- Closes a small gearbox and carries a sensor board outside it.
- Datum: output axis (y, z = 0) and the case's rim; heights run outward.
- Inside the rim, the case has radius 15.3 round the output axis, 11.7 round two pins at (16.6, 5.4) and (17.3, -7.6), and 4.6 round (6.0, 12.9). Its wall is 1.2 mm there.
- The 2 mm pins end at height 2.8. The gear on the first ends at -0.2; that on the second ends at -7.6 and must not drift outward.
- A 7.8 mm sleeve turns in the lid and ends at height 2.
- The board is 1 mm thick, from y -20.5 to 13.5, with its underside at 3.2. It shares the lid's screws at (-16.4, ±9.5); a third is at (29.3, -0.4). All are 2.2 x 9.5.
- A crank of radius 15.6 turns above height 6.6.
- Largest tooth load: 23 N. 200,000 a year.

This lid is the second support for both pins and the sleeve, so it has to sit true on the case. A lip 1.2 mm high fits inside the rim with 0.1 mm to spare and locates it before the screws go in. The plate is 1.5 mm of moulded ABS.

The pin ends sit in blind pockets with 1 mm caps, which stop the pins from creeping out. Round the second pin a post reaches 7.4 mm into the gearbox and stops 0.2 mm from its gear, which saves a loose spacer.

Two bosses rise 3.2 mm to carry the board. The third rises 4.2 mm, so all three screw heads sit at one height. One screw length then serves, with 9.5 - 4.2 = 5.3 mm in the case. A thin post supports the board's unscrewed side.

The part in build123d (millimetres):

```python
"""Gearbox lid. Its x and y here are the brief's y and z; the case's rim lies at z = -33, and outward is toward -z."""

import math
from build123d import *

DRAFT = 1
RIB_DRAFT = 0.6
CLEAR_D = 2.5
BOSS_D = 4.6
PIN_SEAT_D = 2.1
PIN_END_PLAY = 0.3  # at each end of a pin, which is cut to within 0.2
LEAD_IN = 0.3
PINION_TEETH = 10
LIP_H = 1.2
TWIST_MODULE, TWIST_TEETH, FINAL_MODULE, FINAL_TEETH = 0.5, 42, 0.7, 40
TWIST_FACE = 2.5
TWIST_SMALL_L = 3.5
MAIN_PIN_ANGLE, SIDE_PIN_ANGLE, MOTOR_ANGLE = 18, -87, 145  # from the shaft to the main pin, and from that to the other pin and the motor
LID_X = -33
LID_T = 1.5
CASE_WALL = 1.4
TWIST_GEAR_X = (-16.3, -19.4, -22.5)  # the backs of the three compound gears
GEAR_PIN_X = -35.8
SLEEVE_D = 7.8
CASE_SCREWS = [(-16.4, 9.5), (-16.4, -9.5), (29.3, -0.4)]
SMALL_BOARD_T = 1
POSITION_BOARD = (-20.5, 13.5, 13.5)
POSITION_X = -36.2


def sin(a):
    return math.sin(math.radians(a))


def cos(a):
    return math.cos(math.radians(a))


def tan(a):
    return math.tan(math.radians(a))


def bearing(a, b):
    return math.degrees(math.atan2(b[1] - a[1], b[0] - a[0]))


TWIST_CENTRES, FINAL_CENTRES = TWIST_MODULE * (PINION_TEETH + TWIST_TEETH) / 2, FINAL_MODULE * (PINION_TEETH + FINAL_TEETH) / 2
MAIN_PIN = (FINAL_CENTRES * cos(MAIN_PIN_ANGLE), FINAL_CENTRES * sin(MAIN_PIN_ANGLE))
SIDE_PIN, TWIST_MOTOR = ((MAIN_PIN[0] + TWIST_CENTRES * cos(a), MAIN_PIN[1] + TWIST_CENTRES * sin(a)) for a in (SIDE_PIN_ANGLE, MOTOR_ANGLE))


def flat(points, plane=Plane.XY):
    """A face through corners given in a plane."""
    return Face(Wire.make_polygon([plane.from_local_coords(p) for p in points]))


def prism(points, z0, z1, draft=0.0):
    """An outline at z0, drawn to z1; it narrows by the draft on the way."""
    turn = math.copysign(1, sum(a[0] * b[1] - a[1] * b[0] for a, b in zip(points, points[1:] + points[:1])))
    far, step = [], abs(z1 - z0) * tan(draft) * turn
    for a, b, c in zip(points[-1:] + points, points, points[1:] + points[:1]):
        u, v = (Vector(b) - Vector(a)).normalized(), (Vector(c) - Vector(b)).normalized()
        far.append((Vector(b) + Vector(-u.Y - v.Y, u.X + v.X) * (step / (1 + u.dot(v))) + Vector(0, 0, z1)))
    near = [Vector(x, y, z0) for x, y in points]
    sides = [[near[k - 1], near[k], far[k], far[k - 1]] for k in range(len(points))]
    return hull_of([near, far, *sides])


def hull_of(facets):
    """The solid that flat facets enclose."""
    solid = Solid(Shell([Face(Wire.make_polygon(corners)) for corners in facets]))
    return solid.fix()


def block(x0, x1, y0, y1, z0, z1, draft=0.0):
    return prism([(x0, y0), (x1, y0), (x1, y1), (x0, y1)], z0, z1, draft)


def post(x, y, d, z0, z1, draft=0.0):
    """A round boss or core pin of diameter d at z0, which widens by the draft toward z1."""
    plane = Plane((x, y, z0), z_dir=(0, 0, z1 - z0))
    return Solid.make_cone(d / 2, d / 2 + abs(z1 - z0) * tan(draft), abs(z1 - z0), plane) if draft else Solid.make_cylinder(d / 2, abs(z1 - z0), plane)


def turned(profile, x=0.0, y=0.0):
    """A profile of (radius, z), revolved about an upright axis."""
    return Solid.revolve(flat(profile, Plane.XZ), 360, Axis.Z).translate((x, y, 0))


def bore(x, y, d, mouth, floor, draft=0.0):
    """A cored hole of diameter d at its floor, with a lead-in at its mouth."""
    step, r = math.copysign(LEAD_IN, floor - mouth), d / 2 + (abs(floor - mouth) - LEAD_IN) * tan(draft)
    return turned([(0, mouth), (r + LEAD_IN, mouth), (r, mouth + step), (d / 2, floor), (0, floor)], x, y)


def joined(shapes):
    first, *rest = shapes
    return first.fuse(*rest) if rest else first


LOBES = [((0, 0), FINAL_MODULE * FINAL_TEETH / 2 + 1.1), *((pin, TWIST_MODULE * TWIST_TEETH / 2 + 1) for pin in (MAIN_PIN, SIDE_PIN)), (TWIST_MOTOR, 4.4)]


def lobes(grow, z0, z1, draft=0.0):
    """The room round the gears, grown by so much."""
    return joined([post(x, y, 2 * (r + grow), z0, z1, draft) for (x, y), r in LOBES])


face, spacer = LID_X - LID_T, TWIST_GEAR_X[1] - TWIST_FACE - TWIST_SMALL_L - 0.2
with BuildPart() as lid:
    add(lobes(CASE_WALL, LID_X, face))
    add(lobes(0.1, LID_X, LID_X + LIP_H) - lobes(-1, LID_X, LID_X + LIP_H))  # the lip that locates it
    add([post(x, y, BOSS_D + 0.5, POSITION_X - SMALL_BOARD_T * (x > 0), LID_X, DRAFT) for x, y in CASE_SCREWS])
    add([block(LOBES[0][1] - 2, math.hypot(x, y), -BOSS_D / 2, BOSS_D / 2, LID_X, face - 1, DRAFT).rotate(Axis.Z, bearing((0, 0), (x, y))) for x, y in CASE_SCREWS[:2]])  # webs to the two bosses that stand off
    add([post(*pin, BOSS_D - 0.4, GEAR_PIN_X - PIN_END_PLAY - 1, face) for pin in (MAIN_PIN, SIDE_PIN)])
    add([post(*SIDE_PIN, BOSS_D - 0.6, spacer, LID_X, RIB_DRAFT), post(POSITION_BOARD[1] - 3, 0, 3, POSITION_X, face)])
    add([bore(*MAIN_PIN, PIN_SEAT_D, LID_X, GEAR_PIN_X - PIN_END_PLAY), bore(*SIDE_PIN, PIN_SEAT_D, spacer, GEAR_PIN_X - PIN_END_PLAY, RIB_DRAFT), bore(0, 0, SLEEVE_D + 0.2, LID_X, face)], mode=Mode.SUBTRACT)
    add([post(x, y, CLEAR_D, LID_X, face - 4) for x, y in CASE_SCREWS], mode=Mode.SUBTRACT)

result = lid.part
```
